The lowest piece of a robot arm carries its first joint 88 mm above a flat base plate and brings in the supply. At the top it takes a flange 5 mm thick and 2 mm of a reducer, both 142 mm across, held by twelve M5 screws that enter 8 mm on a 132 mm circle and clocked by a 5 mm pin at 45° on that circle. The plate below has four M8 threads on a 170 mm circle at 45°, 6 mm pins at 0° (round) and 180° (diamond, with room toward the first) on a 172 mm circle, standing 7 mm proud, and a sealing ring 152 to 156 mm across. At 0°, 42 mm above the plate, sits an M20 × 1.5 connector with a 26 mm flange, wired upward inside. A dimple at 90°, 5.5 mm below the top face, lines up with one on the joint's housing at the axis's zero. It bears 433 N m of tilt and twist, to IP54; 200 a year.

It is a hollow, flared ring with a connector in its side. Turned from solid it would be mostly chips, so it is sand cast in A356 round one core, then faced, bored and drilled.

The top is 148 mm across, with a recess 7 mm deep for flange and reducer. Inside the ring of threads a 118 mm opening leaves the wires free. The base spreads to 190 mm with a 14 mm flange; its M8 holes get 15 mm spot faces, because they stand close to the flared wall.

Below the recess the wall is at least 6 mm thick away from those cuts. Even a plain ring of 148 / 136 mm would see only 5 MPa at 433 N m, so casting sets the wall, not load.

The connector's 28 mm spot face leaves about 4 mm of wall, short for its thread, so a boss cast inside brings it to 7 mm. The sole stays open for the core and for wiring, and its machined face covers the sealing ring.

CAD program (CadQuery, mm):

```python
"""Arm foot."""

import math
import cadquery as cq

PITCH = {2: 0.4, 2.5: 0.45, 3: 0.5, 4: 0.7, 5: 0.8, 6: 1, 8: 1.25, 10: 1.5, 12: 1.75}
CLEAR = {2: 2.4, 2.5: 2.9, 3: 3.4, 4: 4.5, 5: 5.5, 6: 6.6, 8: 9, 10: 11}
SOCKET_M = 20
SHOULDER_H = 180
PILOT = 2  # how far a reducer enters the next link
RING_SCREWS = 12
DOWEL_ANGLE = 45
DOWEL_IN = 6
MARK_D, MARK_DEEP, MARK_FROM = 2.5, 1, 5.5  # a dimple on each side of a seam: in line, they are the axis's zero
PRESS = 0.03  # a pressed dowel's hole is reamed so much under size

SHOULDER_D, SHOULDER_MID = 148, 92
FLANGE_T, M, RING_SCREW = 5, 5, 40
GEAR_D, GEAR_RING, RING_PCD = 142, 27, 132
RECESS = FLANGE_T + PILOT
ARM_FOOT_D, ARM_FOOT_T, ARM_FOOT_PCD, ARM_FOOT_DOWELS, ARM_FOOT_WALL, ARM_SOCKET_Z = 190, 14, 170, 172, 6, 42
ARM_FOOT_SEAT, ARM_FOOT_REAMED, ARM_SOCKET_SEAT = 15, 9, 28
ARM_SOCKET_R, ARM_SOCKET_WALL = 75, 7  # the socket's flange seals on a spot face that lies under the cast skin all round: its distance from the axis, the wall under it
ARM_FOOT_H = SHOULDER_H - SHOULDER_MID


def broken(corners):
    """An outline with its corners rounded: a third number is a negative radius. Gives each point with the middle of the arc that leads to it, or None."""
    out = []
    for before, (u, v, *size), after in zip(corners[-1:] + corners[:-1], corners, corners[1:] + corners[:1]):
        here = cq.Vector(u, v)
        if not size:
            out.append((here, None))
            continue
        radius = -size[0]
        a = (cq.Vector(*before[:2]) - here).normalized()
        b = (cq.Vector(*after[:2]) - here).normalized()
        half = a.getAngle(b) / 2
        leg = radius / math.tan(half)
        middle = here + (a + b).normalized() * (radius * (1 / math.sin(half) - 1))
        out += [(here + a * leg, None), (here + b * leg, middle)]
    return out


def turned(corners):
    """A turned piece about z; its corners are radius and height."""
    points = broken(corners)
    start = points[0][0]
    profile = cq.Workplane("XZ").moveTo(start.x, start.y)
    for p, middle in points[1:]:
        if middle is None:
            profile = profile.lineTo(p.x, p.y)
        else:
            profile = profile.threePointArc((middle.x, middle.y), (p.x, p.y))
    return profile.close().revolve(360, (0, 0, 0), (0, 1, 0))


def ring(tool, pcd, count, start=0, z=0):
    """Copies of a tool on a bolt circle."""
    return (
        cq.Workplane("XY", origin=(0, 0, z))
        .polarArray(pcd / 2, start, 360, count)
        .eachpoint(lambda loc: tool.val().moved(loc), True)
    )


def thread_depths(m, engaged):
    """Depth of the thread and of the tap drill for a screw that enters so far."""
    return round(engaged + 1.6 * PITCH[m], 1), round(engaged + 3.4 * PITCH[m], 1)


def tapped(m, engaged):
    """A blind tapped hole down from z = 0, with the drill's point."""
    thread, drill = thread_depths(m, engaged)
    core = (m - PITCH[m]) / 2
    return turned([(0, 0), (m / 2, 0), (m / 2, -thread), (core, -thread), (core, -drill), (0, -drill - 0.36 * core)])


def reamed(d, depth):
    """A blind dowel hole down from z = 0, with the drill's lead and point."""
    lead = d / 2 - 0.1
    return turned([(0, 0), (d / 2, 0), (d / 2, -depth), (lead, -depth), (lead, -depth - 1), (0, -depth - 1 - 0.36 * lead)])


RING_ENGAGED = RING_SCREW - GEAR_RING - FLANGE_T
DRIVEN_BORE = RING_PCD - 2 * M - 4  # cast opening inside the ring of threads that takes a reducer
DRIVEN_DEPTH = RECESS + thread_depths(M, RING_ENGAGED)[1] + 2.5

# the foot's outside, from its top face at z = 0
r, low = SHOULDER_D / 2, -ARM_FOOT_H
skin = turned([
    (0, 0), (0, low), (ARM_FOOT_D / 2, low), (ARM_FOOT_D / 2, low + ARM_FOOT_T, -3),
    (r + 8, low + ARM_FOOT_T + 9, -18), (r, -14, -120), (r, 0),
]).rotate((0, 0, 0), (0, 0, 1), 180)

r, neck = SHOULDER_D / 2 - ARM_FOOT_WALL, DRIVEN_BORE / 2
room = turned([
    (0, 1), (0, low - 1), (r + 6, low - 1), (r + 6, low + ARM_FOOT_T + 9),
    (r + 1, -DRIVEN_DEPTH - 12, -8), (neck, -DRIVEN_DEPTH, -4), (neck, 1),
]).rotate((0, 0, 0), (0, 0, 1), 180)

foot = skin.cut(room)

# Cast inside the foot's wall: it carries the socket's thread.
ARM_SOCKET = cq.Plane(origin=(ARM_SOCKET_R, 0, ARM_SOCKET_Z - ARM_FOOT_H), xDir=(0, 0, 1), normal=(1, 0, 0))
r = ARM_SOCKET_SEAT / 2
boss = turned([(0, 0), (0, -ARM_SOCKET_WALL), (r, -ARM_SOCKET_WALL, -3), (r + ARM_SOCKET_WALL, 0)])
foot = foot.union(cq.Workplane(obj=boss.val().moved(ARM_SOCKET.location)))

# the seat for output flange and reducer, its threads and its dowel hole
r = GEAR_D / 2 + 0.02
foot = (
    foot
    .cut(turned([(0, 1), (r + 0.4, 1), (r + 0.4, 0), (r, -0.4), (r, -RECESS), (0, -RECESS)]))
    .cut(ring(tapped(M, RING_ENGAGED), RING_PCD, RING_SCREWS, z=-RECESS))
    .cut(ring(reamed(M - PRESS, DOWEL_IN + 0.5), RING_PCD, 1, DOWEL_ANGLE, -RECESS))
)

# zero mark beside the seam
mark = cq.Plane(origin=(0, SHOULDER_D / 2, -MARK_FROM), xDir=(0, 0, 1), normal=(0, 1, 0))
dimple = turned([(0, 1), (MARK_D / 2, 1), (MARK_D / 2, 0.3 * MARK_D - MARK_DEEP), (0, -MARK_DEEP)])
foot = foot.cut(cq.Workplane(obj=dimple.val().moved(mark.location)))

# foot screws with their seats, and dowel holes from below
screws = cq.Workplane("XY").polarArray(ARM_FOOT_PCD / 2, 45, 360, 4).circle(CLEAR[8] / 2).extrude(-ARM_FOOT_H)
seats = cq.Workplane("XY").polarArray(ARM_FOOT_PCD / 2, 45, 360, 4).circle(ARM_FOOT_SEAT / 2).extrude(-(ARM_FOOT_H - ARM_FOOT_T))
dowel = turned([(0, 0), (3, 0), (3, ARM_FOOT_REAMED), (0, ARM_FOOT_REAMED + 1.8)])
foot = foot.cut(screws).cut(seats).cut(ring(dowel, ARM_FOOT_DOWELS, 2, z=-ARM_FOOT_H))

# M20 x 1.5, with a spot face
foot = (
    foot
    .cut(cq.Workplane(ARM_SOCKET).circle(SOCKET_M / 2).extrude(-12))
    .cut(cq.Workplane(ARM_SOCKET).circle(ARM_SOCKET_SEAT / 2).extrude(10))
)

result = foot
```
